The top of a lifting stage holds a belt wheel, tensioning screws and shock absorbers, all moving at 1.25 m/s. They need a cover that comes off for belt work. x is measured from the stage's middle, y backward from its centre, z from its lower end.
- Fixing: M6 threads at x = ±52, z = 2,445 and 2,845.5, all facing forward in the plane y = -114.
- To be covered: an end plate 250 wide and screw heads up to z = 2,865.
- At the lowest position, with the shock absorbers spent, the carriage's deck comes up to z = 2,379. End above it, at z = 2,400 or more.
- Behind the stage a cable trough slides past from y = 100 onward. A block 124 mm wide below it comes forward to y = 30 and rises to z = 2,488, so the back stays open.
- Stay below z = 2,900.
- It is the most visible part of the machine. 25 a year.

Folded 2 mm DC01 sheet suits 25 a year, since a formed plastic hood would need a tool.

The front is 280 wide and 461 high, from z = 2,429 to 2,890. Five flanges fold back from it along the sides, the top and two cut corners. The lower edge has none, so the hood is open below and stays 50 mm above the deck. The corners are cut at 35 mm, which spares heads and hands two sharp points. Folding leaves the four seams between the flanges open, up to 3 mm wide, and each ends at the front in a hole about 10 mm wide, where the bends stop short of the corner. Left so, each sloping flange would be a tongue 46 wide and 180 long on a 38 mm bend, and about 30 N at its end would bend it for good. The seams and holes are therefore TIG-welded shut over a copper backing bar, and ground flush before coating. That is 0.7 m of weld on each hood; the model leaves it out.

Inside there are 13 mm on each side of the end plate and 23 mm above the screw heads. The cut corners set the height. With the top at z = 2,880 the end plate would come within 3 mm of the sloping flanges, and one that is folded 1° too far leans in by 3 mm and would touch it. With the top at z = 2,890 there are 10 mm there, and 10 mm remain to the limit above. The flanges are 180 deep and end at y = 64, which leaves 36 mm to the trough.

Four M6 button screws through the front hold it, and with them out it pulls straight forward. The blank is too large for our tumbler, so its edges are brushed by hand before folding. Then it is powder coated.

CAD program (build123d, mm):

```python
"""Stage hood."""

import math
from build123d import *

FRONT, BACK = Vector(0, -1, 0), Vector(0, 1, 0)


def grid(xs, ys, zs):
    """Every point that these coordinates make; each is a number or several."""
    xs, ys, zs = (v if isinstance(v, (tuple, list)) else [v] for v in (xs, ys, zs))
    return [Vector(x, y, z) for x in xs for y in ys for z in zs]


def both(half, middle=0):
    return middle - half, middle + half


CLEAR = {3: 3.4, 4: 4.5, 5: 5.5, 6: 6.6, 8: 9, 10: 11, 12: 13.5, 20: 22}
DRILL_POINT = 0.3  # height of a 118 degree point over its diameter
SHEET = 2
MODULE = 3
TOOTH = math.pi * MODULE
RACK_TEETH = 215
RACK_L = RACK_TEETH * TOOTH
STAGE_D = 128
STAGE_L = 2838
STAGE_PLATE_T = 15
STAGE_RAIL_X = 93
Z_RACK = Vector(STAGE_RAIL_X, -STAGE_D / 2, 376)
BRIDGE_T = 50
BRIDGE_H = 80
BRIDGE_Z, BRIDGE_FRONT = math.ceil(Z_RACK.Z + RACK_L) + 2, -STAGE_D / 2 - BRIDGE_T
HOOD_W, HOOD_Z, HOOD_DEPTH, HOOD_CORNER = 280, (BRIDGE_Z + 24, 2890), 180, 35  # the cut corners clear the end plate by 10
HOOD_SCREWS = both(52)
HOOD_SCREW_Z = (BRIDGE_Z + BRIDGE_H / 2, STAGE_L + STAGE_PLATE_T / 2)


def facing(at, way, x_dir=None):
    """A place whose z points the given way."""
    return Location(Plane(origin=at, x_dir=x_dir, z_dir=way))


def panel(x, y, radius=0, mode=Mode.ADD):
    """A rectangle of a sketch, between two values on each axis."""
    with Locations((sum(x) / 2, sum(y) / 2)):
        size = abs(x[1] - x[0]), abs(y[1] - y[0])
        RectangleRounded(*size, radius, mode=mode) if radius else Rectangle(*size, mode=mode)


def boss(spots, way, d, length, mode=Mode.ADD):
    """Cylinders that stand on these spots."""
    with Locations(*[facing(p, way) for p in spots]):
        Cylinder(d / 2, length, align=(Align.CENTER, Align.CENTER, Align.MIN), mode=mode)


def drill(spots, way, d, depth, point=False):
    """Holes in a face that looks the given way."""
    boss(spots, -way, d, depth, Mode.SUBTRACT)
    if point:
        with Locations(*[facing(p - way * depth, -way) for p in spots]):
            Cone(d / 2, 0, DRILL_POINT * d, align=(Align.CENTER, Align.CENTER, Align.MIN), mode=Mode.SUBTRACT)


def bent_sheet(corners, way, t, legs):
    """A face with square flanges, bent at a radius of one thickness. corners: its outside;
    way: the side that the flanges fold to; legs: the height of the flange on each edge, or 0."""
    corners = [Vector(p) for p in corners]
    middle = sum(corners, Vector()) / len(corners)
    outs = [(b - a).cross(way).normalized() for a, b in zip(corners, corners[1:] + corners[:1])]
    outs = [n if n.dot(a - middle) > 0 else -n for n, a in zip(outs, corners)]
    flat = []
    for i, corner in enumerate(corners):
        before, after, lean = 2 * t * bool(legs[i - 1]), 2 * t * bool(legs[i]), outs[i - 1].dot(outs[i])
        flat.append(corner - (outs[i - 1] * (before - after * lean) + outs[i] * (after - before * lean)) / (1 - lean**2))
    extrude(Face(Wire.make_polygon(flat)), t, dir=way)
    reliefs = [2 * t * (legs[i - 1] * legs[i] > 0 and outs[i - 1].dot(outs[i]) > 0.1) for i in range(len(flat))]  # in blunt corners
    for a, b, out, leg, first, last in zip(flat, flat[1:] + flat[:1], outs, legs, reliefs, reliefs[1:] + reliefs[:1]):
        if leg:
            along, side = (b - a).normalized(), Plane(origin=a + way * 2 * t, x_dir=out, z_dir=out.cross(way))
            with BuildSketch(Plane(side.origin + along * first, out, side.z_dir)) as bend:
                Circle(2 * t)
                Circle(t, mode=Mode.SUBTRACT)
                panel((0, 2 * t), (-2 * t, 0), mode=Mode.INTERSECT)
            extrude(bend.sketch, (b - a).length - first - last, dir=along)
            with BuildSketch(side) as flange:
                panel((t, 2 * t), (0, leg - 2 * t))
            extrude(flange.sketch, (b - a).length, dir=along)


x, y, (low, high), corner = HOOD_W / 2, BRIDGE_FRONT - SHEET, HOOD_Z, HOOD_CORNER
corners = [(-x, low), (x, low), (x, high - corner), (x - corner, high), (corner - x, high), (-x, high - corner)]
with BuildPart() as hood:
    bent_sheet([(x, y, z) for x, z in corners], BACK, SHEET, [0] + [HOOD_DEPTH] * 5)  # the seams are welded shut and ground flush; not drawn
    drill(grid(HOOD_SCREWS, y, HOOD_SCREW_Z), FRONT, CLEAR[6], SHEET)

result = hood.part
```
